Drives a robot's rubber track. Axial positions are in mm from the track's middle, outward positive.

- Track: 150 wide, pitch 40, pitch line 4.3 above its inner face. One turn moves it 520.
- Drive lugs: two rows centred at ±65.5, 18 wide, 12 high, 14 long at the foot and 7 at the top.
- Guide lugs: one row at 0, 30 wide, 12 high.
- A fixed bearing housing, 66 across, reaches out from the hull to -9.
- The hub on the shaft has a 92 mm flange with its outer face at 6, and three M8 threads on a 76 circle. Its 40 mm boss and end screw reach 46.
- Peak torque 67 N m, both ways.
- Wet, muddy, no lubrication.
- 200 a year.

A turn of 520 mm at 40 mm pitch means 13 teeth. The pitch radius is 82.8 mm, so the outside is 157 mm. Acetal does not rust and runs dry against rubber. At 200 a year it is turned from bar, with the teeth milled.

One drum, 148 mm long, carries a 34 mm toothed disc at each end for the two lug rows. Gaps 14 mm deep clear the 12 mm lugs. Two 150 mm collars leave 33 mm between them for the 30 mm guide lugs, and the 126 mm neck clears the lugs' tips by 3.5 mm.

From the hull side a 100 mm bore passes over housing and hub flange, up to a 46 mm web. A 40.1 mm pilot centres the web on the boss.

At peak each screw position carries 67 / 0.038 / 3 = 590 N. The three 12.91 mm holes take pressed-in 13 mm steel sleeves, so the screws clamp on steel. Their heads lie in a 22 mm deep recess.

The part in FreeCAD (millimetres):

```python
"""Sprocket."""

import math
import FreeCAD as App
import Part
from FreeCAD import Vector

HULL_Y = 215
TRACK_Y = 325
TEETH = 13
SPROCKET_D = 157
DRIVE_ANGLES = (90, 210, 330)
HUB_IN = 104
HUB_BOSS = 40
HUB_FLANGE = 12
SPROCKET_W, DISC_T, DISC_RECESS, DISC_EYE = 148, 34, (100, 22), 9  # one drum, with a toothed disc at each end
SPROCKET_NECK, GUIDE_D, GUIDE_FACES = 126, 150, (16.5, 27)  # two collars take the track's guide lugs between them
SPROCKET_IN = TRACK_Y - HULL_Y - SPROCKET_W / 2
WEB_IN, WEB_OUT = HUB_IN + HUB_FLANGE - SPROCKET_IN, SPROCKET_W - DISC_RECESS[1]  # from the drum's inner end
DISC_PILOT = (HUB_BOSS + 0.1, WEB_OUT - 5)  # over the hub's boss and its screw
DISC_SCREW_R, DISC_SPARE = 38, (6, 20)
DISC_SLEEVE = (13, 8.4, WEB_OUT - WEB_IN)
GAP_R, GAP_DEPTH, GAP_FLANK, TOOTH_ROUND = 6.5, 14, 20, 4


def polar(radius, angle):
    return Vector(radius * math.cos(math.radians(angle)), radius * math.sin(math.radians(angle)), 0)


def cylinder(diameter, low, high):
    """A cylinder on the z axis, from z = low to z = high."""
    return Part.makeCylinder(diameter / 2, high - low, Vector(0, 0, low))


def sprocket_outline():
    centre = Vector(SPROCKET_D / 2 - GAP_DEPTH + GAP_R, 0, 0)
    root = centre + polar(GAP_R, 90 + GAP_FLANK)

    # the tooth's round touches the flank and the outer circle
    across = centre.dot(polar(1, 90 + GAP_FLANK)) + GAP_R + TOOTH_ROUND
    along = math.sqrt((SPROCKET_D / 2 - TOOTH_ROUND) ** 2 - across ** 2)
    middle = polar(along, GAP_FLANK) + polar(across, 90 + GAP_FLANK)
    tip_angle = math.degrees(math.atan2(middle.y, middle.x))
    flank = middle - polar(TOOTH_ROUND, 90 + GAP_FLANK)
    bend = middle + polar(TOOTH_ROUND, (tip_angle + GAP_FLANK - 90) / 2)
    tip = polar(SPROCKET_D / 2, tip_angle)

    def below(p):
        return Vector(p.x, -p.y, 0)

    # one gap and the tip of the tooth after it
    pitch = 360 / TEETH
    gap = [
        Part.Arc(below(tip), below(bend), below(flank)).toShape(),
        Part.makeLine(below(flank), below(root)),
        Part.Arc(below(root), centre - Vector(GAP_R, 0, 0), root).toShape(),
        Part.makeLine(root, flank),
        Part.Arc(flank, bend, tip).toShape(),
        Part.Arc(tip, polar(SPROCKET_D / 2, pitch / 2), polar(SPROCKET_D / 2, pitch - tip_angle)).toShape(),
    ]
    edges = [e.rotated(Vector(0, 0, 0), Vector(0, 0, 1), 180 + i * pitch) for i in range(TEETH) for e in gap]
    return Part.Face(Part.Wire(edges))


SLEEVE_HOLE = DISC_SLEEVE[0] - 0.09
SLEEVES_AT, SPARES_AT = [[polar(DISC_SCREW_R, a + turn) for a in DRIVE_ANGLES] for turn in (90, 30)]
GUIDES = [(SPROCKET_W / 2 - GUIDE_FACES[1], SPROCKET_W / 2 - GUIDE_FACES[0]), (SPROCKET_W / 2 + GUIDE_FACES[0], SPROCKET_W / 2 + GUIDE_FACES[1])]


def sprocket_drum(rim):
    """Its inner end lies on z = 0, and is bored out to go over the bearing housing; rim is the outline of the two discs."""
    recess, (pilot, floor) = DISC_RECESS[0], DISC_PILOT
    disc = rim.extrude(Vector(0, 0, DISC_T))
    drum = cylinder(SPROCKET_NECK, 0, SPROCKET_W).multiFuse(
        [disc, disc.translated(Vector(0, 0, SPROCKET_W - DISC_T))] + [cylinder(GUIDE_D, low, high) for low, high in GUIDES]
    ).removeSplitter()
    for bore in (
        cylinder(recess, 0, WEB_IN),
        Part.makeCone(pilot / 2 + 1, pilot / 2, 1, Vector(0, 0, WEB_IN)),
        cylinder(pilot, WEB_IN + 1, floor),
        cylinder(DISC_EYE, floor, WEB_OUT),
        cylinder(recess, WEB_OUT, SPROCKET_W),
    ):
        drum = drum.cut(bore)
    return drum


sprocket = sprocket_drum(sprocket_outline())
for at in SLEEVES_AT:
    sprocket = sprocket.cut(Part.makeCylinder(SLEEVE_HOLE / 2, DISC_SLEEVE[2], at + Vector(0, 0, WEB_IN)))
for at in SPARES_AT:
    sprocket = sprocket.cut(Part.makeCylinder(DISC_SPARE[0] / 2, DISC_SPARE[1], at + Vector(0, 0, WEB_OUT - DISC_SPARE[1])))

result = sprocket.removeSplitter()
Part.show(result)
```
